- Job: the key on the side of a handheld decapper with which a fingertip steps through five torque levels.
- Datum: the inner face of the housing wall, on the key's axis.
- The wall has a round opening of 7.2 mm; its outer surface lies 2.5 mm outside the datum.
- Behind it sits a tactile switch: plunger 3.5 mm across, its top 1.2 mm inside the datum; body 6 × 6 mm, its top 2.0 mm inside. It needs 5 N and moves 0.25 mm.
- The nearest other part is 5.4 mm from the axis.
- The key is laid on the switch before the housing closes. It must not fall out, nor hold the switch down when tolerances add up.
- Indoor bench use, wiped clean. 1,000 a year.

The key has to stay in by itself, so it gets a 9.2 mm flange behind the 7.2 mm opening. The 6.8 mm body leaves 0.2 mm all round. ABS, injection moulded, suits a small visible part at 5 N.

A pin in the middle, 1.8 mm across at its end, bears on the plunger. With the pin touching, the flange stands 0.5 mm behind the wall, so tolerances don't press the switch. The flange reaches 0.3 mm further back than the pin and still clears the switch body by 0.25 mm at full travel.

The key is 3.8 mm high above its flange, which puts the crown about 0.8 mm proud of the housing: easy to find with a fingertip. The space between pin and skirt is cored out, which leaves a 1.2 mm skirt and avoids a thick lump that would sink. The sides taper slightly toward the crown for release.

CAD program (CadQuery, mm):

```python
"""Torque button. z = 0 is the flange's outer face, 0.5 mm inside the datum while the pin touches the switch; +Z points out of the housing."""

import math

import cadquery as cq

TORQUE_D = 6.8
BUTTON_FLANGE = 1
BUTTON_PIN = 0.7
TORQUE_HEIGHT = 3.8
d = TORQUE_D
height = TORQUE_HEIGHT

r, wall = d / 2, 1.2
crown_r = ((r - 0.08) ** 2 + 0.6 ** 2) / (2 * 0.6)
half_angle = math.asin((r - 0.08) / crown_r) / 2

result = (
    cq.Workplane("XZ")
    .polyline([(0, height), (0, -BUTTON_PIN), (0.9, -BUTTON_PIN), (1, height - 1.8), (r - wall - 0.1, height - 1.8),
               (r - wall, -BUTTON_FLANGE), (r + wall, -BUTTON_FLANGE), (r + wall, 0), (r, 0), (r - 0.08, height - 0.6)])
    .threePointArc(
        (crown_r * math.sin(half_angle), height - crown_r * (1 - math.cos(half_angle))),
        (0, height),
    )
    .close()
    .revolve(360, (0, 0, 0), (0, 1, 0))
)
```
